On a parade lion, one steered wheel is turned by an actuator and must take the other with it through a rod. The rod joins two M12 male rod ends whose eyes are 1,350 mm apart and 111 mm above the floor; each shank reaches 54 mm from its eye and carries a jam nut. If the far wheel jams against a kerb, the rod sees 1.5 kN of push or pull. It passes under chassis rails at 150 mm, works indoors, needs a little length setting for the wheels' alignment, and is made 12 times a year.

Buckling decides this piece. Over 1,350 mm a solid 12 mm steel bar gives way at about 1.2 kN, less than the jam load. Tube of 18 mm outside and 10 mm bore has over four times the stiffness and buckles at 5.3 kN, a margin of 3.5. It runs 30 mm below the rails.

The thick wall also makes the joints. The bore is just under the tapping size for M12, so the tube is sawn to length and tapped at each end, and 3 mm of wall remains round the thread. No end plugs or welds are needed.

The length is 1,277.8 mm, which puts each tube end 36 mm from its eye. That leaves 18 mm of shank in the thread, one and a half diameters. The threads are 26 mm deep, so a rod end can go in further when the wheels are aligned. S235 is strong enough, and zinc keeps it from rusting.

The part in build123d (millimetres):

```python
"""Tie rod, drawn upright along z with one sawn end on z = 0, 36 from that end's eye; on the lion it lies level."""

import math
from build123d import *

STEER_Y, KINGPIN_X = 2380, 710  # each steered wheel's kingpin: how far behind the drive axle, and how far from the lion's middle
TIE_ARM = 120
ARM_ANGLE = round(math.degrees(math.atan2(KINGPIN_X, STEER_Y)))  # Ackermann: both arms aim at the middle of the drive axle
TIE_LENGTH = 2 * (KINGPIN_X - TIE_ARM * math.sin(math.radians(ARM_ANGLE)))
ROD_D, ROD_WALL, ROD_SETBACK, ROD_THREAD = 18, 4, 36, 26
Z = Vector(0, 0, 1)
BASE = (Align.CENTER, Align.CENTER, Align.MIN)


def site(origin, z=Z, x=None):
    """The place whose z axis, and if given x axis, point these ways."""
    return Plane(origin=origin, z_dir=z, x_dir=x).location


centres = TIE_LENGTH

length = round(centres - 2 * ROD_SETBACK, 1)
with BuildPart() as rod:
    with BuildSketch():
        Circle(ROD_D / 2)
        Circle(ROD_D / 2 - ROD_WALL, mode=Mode.SUBTRACT)
    extrude(amount=length)
    with Locations(site((0, 0, 0)), site((0, 0, length), -Z)):
        Cylinder(6, ROD_THREAD, align=BASE, mode=Mode.SUBTRACT)

result = rod.part
```
